- Purpose: stiffens the inner corner where a horizontal girder lies on an upright post, in the side support of a welding gantry.
- Datum: the corner line between the girder's underside and the post's inner face, at mid-width. Both faces are flat, at 90°, and 100 wide.
- Girder: two 6.6 holes at ±30 from mid-width, 12 from the post, open for screws from above.
- Post: two 6.6 holes at ±10, 12 below the girder, open for screws from the post's far side.
- Load: a 350 N carriage on a 730 span puts up to 38 N m on the corner. It mostly presses the corner shut, and reverses lightly when the bridge brakes.
- Wanted: 48 a year.

Screws arrive from both neighbours, so the threads belong in this piece. A solid wedge gives them depth, which a folded sheet bracket would not.

It is sawn from aluminium flat bar with one square and one slanted cut, then tapped in a jig. It fills the full 100 mm width, reaches 55 mm along the girder and 36.8 mm down the post, and slopes at 30°. A 5 mm land at the thin end avoids a sharp edge.

As the load presses the corner shut, the wedge works in compression: 38 N m over 55 mm is about 690 N at its tip. Its two faces alone can't hold that, as they would squeeze it out of the corner, so the screws must be tight. The post's pair carries the 690 N down into the post. The girder's pair holds against the post's push on the wedge's lower edge: 38 N m over 36.8 mm, about 1030 N. At 8 N m an M6 screw clamps with about 6.7 kN, so each pair holds about 2 kN by friction at 0.15. They take the light reversals too.

All four M6 threads are 14 mm deep. The pairs sit at ±30 and ±10 mm, so the crossing holes miss each other.

The part in build123d (millimetres):

```python
"""Gusset."""

import math
from typing import NamedTuple
from build123d import *

UP = (0, 0, 1)
FRONT = (0, -1, 0)
CUT = Mode.SUBTRACT
G18 = 9.73  # G1/8, ISO 228
PITCH = {3: 0.5, 4: 0.7, 5: 0.8, 6: 1, 8: 1.25, 10: 1.5, 12: 1, 16: 2, 20: 1.5, G18: 0.907}
CLEARANCE = {3: 3.4, 4: 4.5, 5: 5.5, 6: 6.6, 8: 9, 10: 11}
COUNTERBORE = {4: 8, 5: 9.5, 6: 11, 8: 14, 10: 17.5}
SIDE_W = 100
GUSSET_L, GUSSET_LAND, GUSSET_SLOPE = 55, 5, 30


class Holes(NamedTuple):
    """A row of a piece's hole table: kind is tap, clear, cone (countersunk), ream or plain; way points out of the face."""

    kind: str
    size: float
    points: list
    way: tuple
    depth: float
    blind: bool = False
    sink: float = 0
    runout: float = 1  # of the drill, beyond the reamer

    @property
    def drill(self):
        if self.kind == "tap":
            return round(self.size - PITCH[self.size] + 0.001, 1)
        return {"ream": round(self.size - 0.14, 1), "plain": self.size}.get(self.kind) or CLEARANCE[self.size]

    @property
    def drilled(self):
        """Depth of the drill's full diameter."""
        return self.depth + self.blind * {"tap": 3 * PITCH.get(self.size, 0), "ream": self.runout}.get(self.kind, 0)

    def section(self):
        """Radius and depth, from the mouth inward."""
        r, end = self.drill / 2, self.depth + 0.1 * (not self.blind)
        if self.kind == "tap":
            steps = [(self.size / 2, 0), (self.size / 2, end)]
        elif self.kind == "ream":
            steps = [(self.size / 2 + 0.3, 0), (self.size / 2, 0.3), (self.size / 2, end)]
        elif self.kind == "cone":
            steps = [(1.12 * self.size, 0), (r, 1.12 * self.size - r), (r, end)]
        elif self.sink:
            steps = [(COUNTERBORE[self.size] / 2, 0), (COUNTERBORE[self.size] / 2, self.sink), (r, self.sink), (r, end)]
        else:
            steps = [(r, 0), (r, end)]
        if self.blind and self.drilled > end:
            steps += [(r, end), (r, self.drilled)]
        return [(0, 0), *steps, (0, steps[-1][1] + 0.6 * r * self.blind)]


def facing(point, way):
    return Plane(origin=tuple(point), z_dir=tuple(way)).location


def drill(table):
    """Cuts a hole table into the piece that is being built."""
    for holes in table.values():
        outline = Wire.make_polygon([(r, 0, -depth) for r, depth in holes.section()])
        tool = Solid.revolve(Face(outline), 360, Axis.Z)
        add([tool.moved(facing(p, holes.way)) for p in holes.points], mode=CUT)


def grid(xs, ys, zs):
    rows = [v if isinstance(v, (tuple, list, range)) else (v,) for v in (xs, ys, zs)]
    return [(x, y, z) for x in rows[0] for y in rows[1] for z in rows[2]]


def both(v, about=0):
    return (about - v, about + v)


GUSSET_SCREWS_X = (both(30), both(10))
GUSSET_SCREW_Z = 12
GUSSET_HOLES = {
    "girder": Holes("tap", 6, grid(GUSSET_SCREWS_X[0], 12, 0), UP, 14, True),
    "post": Holes("tap", 6, grid(GUSSET_SCREWS_X[1], 0, -GUSSET_SCREW_Z), FRONT, 14, True),
}
GUSSET_H = GUSSET_LAND + GUSSET_L * math.tan(math.radians(GUSSET_SLOPE))

with BuildPart() as gusset:
    with BuildSketch(Plane.YZ):
        Polygon((0, 0), (0, -GUSSET_H), (GUSSET_L, -GUSSET_LAND), (GUSSET_L, 0), align=None)
    extrude(amount=SIDE_W / 2, both=True)
    drill(GUSSET_HOLES)

result = gusset.part
```
